An electric actuator raises a sweeper's roller broom by turning a shaft. Two identical plates, one on each side of the actuator's 22 mm wide eye, form the lever between them. You design the plate.

From the shaft's axis, with the broom raised:

- The plate is fixed to a hub of 40 mm outside diameter.
- The actuator's 6 mm front pin is 7 mm ahead and 105 mm up.
- Its rear pin is 162 mm ahead and 105 mm up. To raise the broom it pulls forward with up to 1,000 N.

When the floor pushes the broom up, the lever must run ahead of the pin by 25 mm, so that the actuator isn't pushed back. All this works in grit. 240 plates a year.

The free run calls for a slot, not a hole. It starts at the pin's raised position and runs 25 mm rearward, in line with the actuator. The actuator pulls at the front end. When the floor lifts the broom, the slot slides along the pin.

The slot is 6.3 mm wide for the 6 mm pin. The plate's edge lies 11 mm from the pin's centre, which leaves 8 mm of metal round it.

Each plate takes 500 N. Just above the hub it is about 54 mm wide and 5 mm thick: 500 × 80 / 2,430 = 16 MPa. The pin presses with 500 / (6 × 5) = 17 MPa. Both are low, so S235 will do.

The outline wraps the hub and both ends of the slot. The plate is laser-cut and welded to the hub.

The model, in CadQuery:

```python
"""Lift lever, with the broom raised. x forward, z up; the origin is on the floor under the sweeper's rear axle, and the shaft's axis is at PIVOT."""

from math import acos, atan2, cos, degrees, dist, radians, sin
import cadquery as cq

PIVOT = (520, 200)
ARM_HUB = (40, 320, 364)
LEVER_EYE = (527, 305)
BROOM_FLOAT = 25
CHEEK_T = 5


def polar(radius, angle, about=(0, 0)):
    return about[0] + radius * cos(radians(angle)), about[1] + radius * sin(radians(angle))


def around(*circles):
    """Outline stretched round circles (u, v, r), given anticlockwise."""
    normals = [degrees(atan2(b[1] - a[1], b[0] - a[0]) - acos((a[2] - b[2]) / dist(a[:2], b[:2]))) for a, b in zip(circles, circles[1:] + circles[:1])]
    u, v, r = circles[0]
    outline = cq.Workplane("XZ").moveTo(*polar(r, normals[-1], (u, v)))
    for k, (u, v, r) in enumerate(circles):
        wrap = (normals[k] - normals[k - 1]) % 360
        if k:
            outline = outline.lineTo(*polar(r, normals[k - 1], (u, v)))
        outline = outline.threePointArc(polar(r, normals[k - 1] + wrap / 2, (u, v)), polar(r, normals[k], (u, v)))
    return outline.close()


def float_slot(front, length):
    """For an actuator's front pin: it runs on from there, in line with the actuator."""
    return (
        cq.Workplane("XZ", origin=(front[0] - length / 2, 0, front[1]))
        .rect(length + 6, 6.3)
        .extrude(10, both=True)
        .edges("|Y")
        .fillet(3)
    )


result = (
    around((*PIVOT, 28), (*LEVER_EYE, 11), (LEVER_EYE[0] - BROOM_FLOAT, LEVER_EYE[1], 11))
    .moveTo(*PIVOT)
    .circle((ARM_HUB[0] + 0.2) / 2)
    .extrude(CHEEK_T / 2, both=True)
    .cut(float_slot(LEVER_EYE, BROOM_FLOAT))
)
```
